This right side of a soldering robot's base, 546 mm long, carries a bridge column on its outer face. In millimetres inward from that face, up from the underside and back from the front end: the column is centred 423 back, with M8 screws 40 apart, three each at heights 20 and 100, and 5 mm dowels 48 either side at 60. Cross members rest at 52.5, centred 66 and 459 back, each with M6 screws 52 in, 7.5 either side, and a 4 mm dowel 47 in. The floor plate rests at 6, with M5 screws 39 in at 18, 188, 358 and 528, 4 mm dowels at 103 and 443, and M8 feet 38 in at 41 and 505. The 1.5 mm deck ends flush at 120, with M3 screws 37 in at 18, 168, 378 and 528. The console's end cap has M4 screws in the outer face, 10 back at heights 40 and 80, and the rear panel has M4 screws in the rear end, 5 in at heights 6 and 114. The left side is cut from the same section, and carries a tip cleaner on M4 nuts in its top, 18 in. A head stop puts 750 N on the bridge, 515 up, shared by two sides; 300 are needed yearly.

The seats for floor, cross members and deck all run lengthwise, so one extruded section in 6063-T6 provides them: a lip, a ledge and a deck rib on a hollow box 30 mm wide. At 2.8 kg a piece, 300 a year justify the die.

The column's screws go into nut bars in two T-slots. The knock gives 750 × 455 / 2 = 171 N m per side, or 2.1 kN on each row of screws, as the rows are 80 mm apart. Spread over a bar 110 mm long, that bends the slot's 3 mm lips at about 14 MPa.

The outer wall is 6 mm thick between the slots, where the column's dowels are pressed in. In the lip, the rear floor dowel has a round hole and the front one a slot 2 mm longer, so that an error in their spacing cannot jam the plate. A small T-slot also runs along the top.

CAD program (CadQuery, mm):

```python
"""Base side right. y = 0 is its front end and z = 0 its underside, but x = 0 is the box's inner face; the outer face is at x = 30.

SIDE_X, FLOOR_SCREW_X and the like count from the robot's middle, CROSS_Y and COLUMN_Y from 4 mm before the front end.
"""

import cadquery as cq


def grid(us, vs):
    return [(u, v) for u in us for v in vs]


def both(half, middle=0):
    return (middle - half, middle + half)


def row(count, pitch, middle=0):
    return [middle + pitch * (k - (count - 1) / 2) for k in range(count)]


PITCH = {2: 0.4, 3: 0.5, 4: 0.7, 5: 0.8, 6: 1, 8: 1.25}
CLEAR = {3: 3.4, 4: 4.5, 5: 5.5, 6: 6.6, 8: 9}
DOWEL_TIGHT = {4: 3.98, 5: 4.98}
DOWEL_SLIP = {4: 4.03, 5: 5.03}
SHEET = 1.5
BASE_W, BASE_H, BASE_Z, BASE_FRONT, BASE_L = 640, 120, 30, 4, 546
SIDE_W, SIDE_WALL, SIDE_SLOTS, TOP_SLOT = 30, 3, (20, 100), 12
SIDE_X = BASE_W / 2 - SIDE_W
LIP_W = 18
LIP_T = 6
NUT_BAR_W = 16
NUT_BAR_T = 8
FLOOR_SCREW_X, FLOOR_SCREW_Y = 281, row(4, 170, BASE_L / 2)
FOOT_X = 282
FOOT_Y = both(232, BASE_L / 2)
CROSS = 40
CROSS_Y = (70, 463)
CROSS_TOP = 122.5
CROSS_SCREW_X, CROSS_SCREW_Y, LEDGE_W = 268, both(7.5), 30
FLOOR_PIN_Y, CROSS_PIN_X = both(170, BASE_L / 2), 273  # dowels keep the frame square
FLOOR_PIN_SLOT = 2  # each side's rear dowel locates it; the front one lies in a slot, and only lines it up
DECK_SCREW_X, DECK_SCREW_Y, DECK_LIP = 283, both(105, BASE_L / 2) + both(255, BASE_L / 2), 12
REAR_SCREWS = grid([25], (6, 114))
CAP_SCREWS = grid([10], (40, 80))
COLUMN_Y = 427
COLUMN_PINS = grid(both(48), [BASE_H / 2])


def moved(points, du, dv):
    return [(u + du, v + dv) for u, v in points]


def bar(xs, zs, radius=0):
    """A full-length bar between limits in x and z."""
    solid = (
        cq.Workplane("XZ")
        .center(sum(xs) / 2, sum(zs) / 2)
        .rect(xs[1] - xs[0], zs[1] - zs[0])
        .extrude(-BASE_L)
    )
    return solid.edges("|Y").fillet(radius) if radius else solid


def pins(plane, points, d, start, end):
    """Cylinders to cut holes with, between two offsets along the plane's normal."""
    return cq.Workplane(plane).workplane(offset=start).pushPoints(points).circle(d / 2).extrude(end - start)


def side_profile():
    profile = (
        bar((0, SIDE_W), (0, BASE_H))
        .edges("|Y and >X").fillet(1.5)
        .union(bar((-LIP_W, 0), (0, LIP_T)))
        .union(bar((-LEDGE_W, 0), (ledge - LIP_T, ledge)))
        .union(bar((-DECK_LIP, 0), (BASE_H - SHEET - 5, BASE_H - SHEET)))
    )
    for z in SIDE_SLOTS:
        profile = profile.cut(bar((SIDE_W - 3, SIDE_W), both(4.25, z)))
        profile = profile.cut(bar((SIDE_W - 4 - NUT_BAR_T, SIDE_W - 3), both(NUT_BAR_W / 2 + 0.25, z), 0.5))
    profile = profile.cut(bar(both(2.5, TOP_SLOT), (BASE_H - 2.5, BASE_H)))
    profile = profile.cut(bar(both(3.7, TOP_SLOT), (BASE_H - 7, BASE_H - 2.5)))
    for width, heights in ((12, (3, 31)), (21, (34, 86)), (12, (89, 110))):
        profile = profile.cut(bar((SIDE_WALL, SIDE_WALL + width), heights, 1))
    return profile


ledge, (front_pin, rear_pin) = CROSS_TOP - CROSS - BASE_Z, grid([FLOOR_SCREW_X - SIDE_X], FLOOR_PIN_Y)
cross_screws = [(CROSS_SCREW_X - SIDE_X, y + dy - BASE_FRONT) for y in CROSS_Y for dy in CROSS_SCREW_Y]
cross_pins = moved(grid([CROSS_PIN_X], CROSS_Y), -SIDE_X, -BASE_FRONT)
column_pins = moved(COLUMN_PINS, COLUMN_Y - BASE_FRONT, 0)
thread_end = 10 - BASE_L

side = (
    side_profile()
    .cut(pins("XY", grid([FLOOR_SCREW_X - SIDE_X], FLOOR_SCREW_Y), CLEAR[5], 0, LIP_T))
    .cut(pins("XY", grid([FOOT_X - SIDE_X], FOOT_Y), CLEAR[8], 0, LIP_T))
    .cut(pins("XY", cross_screws, 6, ledge - LIP_T, ledge))
    .cut(pins("XY", grid([DECK_SCREW_X - SIDE_X], DECK_SCREW_Y), 3, BASE_H - 8, BASE_H))
    .cut(pins("YZ", CAP_SCREWS, 4, SIDE_W - 2 * SIDE_WALL, SIDE_W))
    .cut(pins("XY", [rear_pin], DOWEL_SLIP[4], 0, LIP_T))
    .cut(
        cq.Workplane("XY")
        .center(*front_pin)
        .slot2D(FLOOR_PIN_SLOT + DOWEL_SLIP[4], DOWEL_SLIP[4], 90)
        .extrude(LIP_T)
    )
    .cut(pins("XY", cross_pins, DOWEL_TIGHT[4], ledge - LIP_T, ledge))
    .cut(pins("YZ", column_pins, DOWEL_TIGHT[5], SIDE_W - 2 * SIDE_WALL, SIDE_W))
    # Blind threads, drilled three pitches deeper.
    .cut(pins("XZ", REAR_SCREWS, 4, -BASE_L, thread_end))
    .cut(pins("XZ", REAR_SCREWS, 4 - PITCH[4], thread_end, thread_end + 3 * PITCH[4]))
)

result = side
```
